- Lower half of a drone's slide-in battery case; a matching lid closes it at z = 0. 200,000 a year.
- Datum, mm: front end y = 0, mid-width x = 0.
- Inside: pouch cell 17 × 23 × 6, y 5.2–28.2; upright board 17.3 × 6.2 × 0.8, front face y 2.9; on that face two contact plates, 2.4 wide, 5 high and 0.3 thick, at x ±5.2. The cell must be shielded from knocks.
- Bay: 20.3 wide at the front, 20.8 at its mouth, y 27.4; floor from z −4.6 falling to −4.9. The bay's front wall stops the case.
- Catch: a springy tongue in the floor with an eye 4.6 wide, y 18.2–21.2. Its rear edge, top z −4.8, must hold the case home. The floor's underside is z −5.9.
- Behind y 23.1 the floor is notched 14.4 wide for a thumb.
- Two contacts, 2.0 wide at x ±5.2, enter from the front, up to 0.8 off centre.
- Push home: 30 N.

A soft pouch needs a stiff box, so the tray is moulded in ABS with a closed floor under the cell and 1.05 mm walls. It is 19.8 mm wide outside and 17.7 mm inside, just enough for the 17.3 mm board. The spring is in the bay, so nothing on the tray bends toward the pouch.

Under the floor stands a barb 4 mm wide. Its 30° front slope pushes the tongue down on the way in. Its 45° rear flank then bears on the eye's edge with the tongue still 0.35 mm down, which draws the case against the front wall. The barb reaches 0.85 mm past that edge and stays above the floor's underside.

A curved ridge 1.2 mm deep shows in the floor's notch for a thumbnail, and the rear end is widened to 20.9 mm for fingertips.

The contact slots are 2.8 mm wide and flare to 3.8 mm at the mouth, so a contact off its place is steered in. Two 1.2 mm dowels locate the lid for ultrasonic welding. A flat rim would melt unevenly and hold weakly round the cell, so a ridge stands along the middle of the tray's rim, 0.25 mm high and 0.5 mm wide at its foot, with a sharp crest. It follows both sides, the rear, and the front wall between the contact slots, and keeps clear of the slots and dowels. It is drawn as moulded, so it stands into the lid's place until the weld melts it; spread over the 1.05 mm rim, it leaves a film about 0.06 mm thick.

CAD program (FreeCAD, mm):

```python
"""Battery tray. Its front end lies at y = -13.1 here, so the brief's y is 13.1 more; z = 0 is the seam in both."""

import math
import FreeCAD as App
import Part
from FreeCAD import Vector

WALL = 1.05
DRAFT = 0.6
PLAY = 0.1
BODY = 28.6
DECK_Z = 13.55
BAY_Z = 3.8
BAY_END = -13.1
BAY_DRAFT = 0.55
BAY_MOUTH = BODY / 2 + 0.5
CATCH_EDGE = 8.1
CONTACT_X = 5.2
PACK_W, PACK_FRONT, PACK_REAR, PACK_H, PACK_R = 19.8, BAY_END, 16.3, 8.75, 1
PACK_Z = (BAY_Z + DECK_Z) / 2  # the seam's height in the drone, counted like BAY_Z and DECK_Z; the tray is drawn with its seam at z = 0
PACK_WALL = WALL
DOWEL_AT, DOWEL_D, DOWEL_L = (8.1, -11.75), 1.2, 1.5  # locate the halves for welding
WELD_W, WELD_H = 0.5, 0.25  # ridge on the rim, which the ultrasonic weld melts into the lid
SLOT_W, PLATE_Y = 2.8, -10.5
SLOT_LEAD, SLOT_LEAD_ANGLE = 0.5, 30  # each slot's flared mouth steers its contact in
PLATE_T = 0.3
PACK_BOARD_T = 0.8
FLANGE_W, FLANGE_L = 20.9, 1.2
LATCH_PAD_W, LATCH_PAD_Y, LATCH_PAD_H = 7, 6.6, 0.25
LATCH_W, LATCH_BITE, LATCH_PRELOAD, LATCH_HOLD, LATCH_LEAD = 4, 0.85, 0.35, 45, 30  # a rigid barb; 8 to 14 N pull it out
GRIP_W, GRIP_L, GRIP_H = 15, 3.8, 1.2


def lean(height, angle=DRAFT):
    return abs(height) * math.tan(math.radians(angle))


def extrude_drafted(plan, wide, narrow, angle=DRAFT):
    """Extrudes the plan, a closed wire, from the level wide to the level narrow, with draft."""
    end = plan.makeOffset2D(-lean(narrow - wide, angle), 2)  # 2 keeps the corners sharp
    return Part.makeLoft([plan.translated(Vector(0, 0, wide)), end.translated(Vector(0, 0, narrow))], True, True)


def peg(d, wide, narrow, at=(0, 0), angle=DRAFT):
    """A round post or core pin that has the diameter d at the level wide."""
    return Part.makeCone(d / 2, d / 2 - lean(narrow - wide, angle), abs(narrow - wide), Vector(*at, wide), Vector(0, 0, narrow - wide))


def outline(*corners):
    """A closed wire with the corners (x, y) or (x, y, r), where r rounds a right angle."""
    points = [Vector(x, y, 0) for x, y, *_ in corners]
    bends = []
    for i, (x, y, *r) in enumerate(corners):
        p = points[i]
        if r and r[0] > 0:
            before = (points[i - 1] - p).normalize() * r[0]
            after = (points[(i + 1) % len(points)] - p).normalize() * r[0]
            bends.append([p + before, p + (before + after) * (1 - math.sqrt(0.5)), p + after])
        else:
            bends.append([p])
    edges = []
    for i, bend in enumerate(bends):
        edges.append(Part.LineSegment(bends[i - 1][-1], bend[0]).toShape())
        if len(bend) == 3:
            edges.append(Part.Arc(*bend).toShape())
    return Part.Wire(edges)


def rectangle(x0, x1, y0, y1, r=0):
    return outline((x0, y0, r), (x1, y0, r), (x1, y1, r), (x0, y1, r))


def edges_at(part, z):
    return [e for e in part.Edges if abs(e.BoundBox.ZMin - z) < 0.001 and abs(e.BoundBox.ZMax - z) < 0.001]


def pack_room(way):
    """The room in the half that lies toward way: for the cell, the board and the contact plates."""
    depth, half, board = way * (PACK_H / 2 - PACK_WALL), PACK_W / 2 - PACK_WALL, PLATE_Y + PLATE_T
    lobe = CONTACT_X - SLOT_W / 2 - PACK_WALL
    rib_front, rib_rear = board + PACK_BOARD_T + 0.04, board + PACK_BOARD_T + PLAY + PACK_WALL
    side = [
        (lobe, PACK_FRONT + PACK_WALL),
        (lobe, board - 2 * PLAY),
        (half, board - 2 * PLAY),
        (half, rib_front),  # ribs behind the board
        (half - 0.9, rib_front),
        (half - 0.9, rib_rear),
        (half, rib_rear),
        (half, PACK_REAR - PACK_WALL, 0.4),
    ]
    room = extrude_drafted(outline(*side, *((-x, y, *r) for x, y, *r in side[::-1])), 0, depth)
    for x in (-CONTACT_X, CONTACT_X):
        room = room.fuse(extrude_drafted(rectangle(x - SLOT_W / 2, x + SLOT_W / 2, PLATE_Y - 0.3, PLATE_Y + 1), 0, depth))
    return room.removeSplitter()


def pack_flange(face):
    """The rear end stands proud at both sides, for the fingertips."""
    flange = extrude_drafted(rectangle(-FLANGE_W / 2, FLANGE_W / 2, PACK_REAR - FLANGE_L, PACK_REAR, 0.4), 0, face)
    return flange.makeChamfer(0.25, edges_at(flange, face))


def slot_plan():
    """A slot for one contact, from the plate out through its flared mouth."""
    half, throat = SLOT_W / 2, PACK_FRONT + lean(SLOT_LEAD, 90 - SLOT_LEAD_ANGLE)
    side = ((half + 2 * SLOT_LEAD, 2 * PACK_FRONT - throat), (half, throat), (half, PLATE_Y))
    return outline(*side, *((-x, y) for x, y in side[::-1]))


def pack_half(way):
    """The shape that tray and lid share."""
    face = way * PACK_H / 2
    x, rear, r = PACK_W / 2, PACK_REAR - FLANGE_L / 2, PACK_R + 0.2
    half = extrude_drafted(outline((-x, PACK_FRONT, r), (x, PACK_FRONT, r), (x, rear), (-x, rear)), 0, face)
    half = half.makeFillet(PACK_R, [e for e in edges_at(half, face) if e.CenterOfMass.y < PACK_REAR - FLANGE_L])
    half = half.fuse(pack_flange(face)).removeSplitter()
    half = half.cut(pack_room(way))
    for x in (-CONTACT_X, CONTACT_X):
        half = half.cut(extrude_drafted(slot_plan().translated(Vector(x, 0, 0)), face, 0))
    return half.removeSplitter()


def bar(length, *points):
    """A bar along x about x = 0, with the profile points (y, z)."""
    profile = [Vector(-length / 2, y, z) for y, z in points]
    return Part.Face(Part.makePolygon(profile + profile[:1])).extrude(Vector(length, 0, 0))


def weld_ridge(length):
    """A straight piece of the sharp-crested weld ridge, along x about its middle."""
    return bar(length, (-WELD_W / 2, 0), (WELD_W / 2, 0), (0, WELD_H))


def make_battery_tray():
    """The lower half. Its floor is closed and rigid: it carries the barb for the bay's catch, on a pad, and the ridge for the thumbnail."""
    face = -PACK_H / 2
    edge = BAY_Z + lean(BAY_MOUTH - CATCH_EDGE, BAY_DRAFT) - PACK_Z
    crest, heel = edge - LATCH_BITE, CATCH_EDGE - lean(LATCH_BITE - LATCH_PRELOAD, 90 - LATCH_HOLD)
    tray = pack_half(-1)

    added = [peg(DOWEL_D, 0, DOWEL_L, (side * DOWEL_AT[0], DOWEL_AT[1]), 2) for side in (-1, 1)]

    rear = PACK_REAR - PACK_WALL / 2
    start, end = PACK_FRONT + PACK_R, rear - PLAY  # the side ridges run into the rear one
    added.append(weld_ridge(2 * (CONTACT_X - SLOT_W / 2 - PACK_WALL)).translated(Vector(0, PACK_FRONT + PACK_WALL / 2, 0)))  # between the slots
    added.append(weld_ridge(PACK_W).translated(Vector(0, rear, 0)))
    for side in (-1, 1):
        ridge = weld_ridge(end - start).rotated(Vector(0, 0, 0), Vector(0, 0, 1), 90)
        added.append(ridge.translated(Vector(side * (PACK_W - PACK_WALL) / 2, (start + end) / 2, 0)))

    added.append(extrude_drafted(rectangle(-LATCH_PAD_W / 2, LATCH_PAD_W / 2, LATCH_PAD_Y, PACK_REAR - FLANGE_L, 1), face, face - LATCH_PAD_H, 20))
    toe = heel - 0.3
    added.append(bar(
        LATCH_W,
        (toe - lean(crest - face, 90 - LATCH_LEAD), face),
        (toe, crest),
        (heel, crest),
        (heel + lean(crest - face, 90 - LATCH_HOLD), face),
    ))

    back, front = PACK_REAR - 0.35, PACK_REAR - GRIP_L
    left, right = Vector(-GRIP_W / 2, back - 0.4, 0), Vector(GRIP_W / 2, back - 0.4, 0)
    grip = Part.Wire([
        Part.Arc(left, Vector(0, front, 0), right).toShape(),
        *Part.makePolygon([right, Vector(GRIP_W / 2, back, 0), Vector(-GRIP_W / 2, back, 0), left]).Edges,
    ])
    added.append(extrude_drafted(grip, face, face - GRIP_H, 3))

    for shape in added:
        tray = tray.fuse(shape).removeSplitter()
    return tray


result = make_battery_tray()
Part.show(result)
```
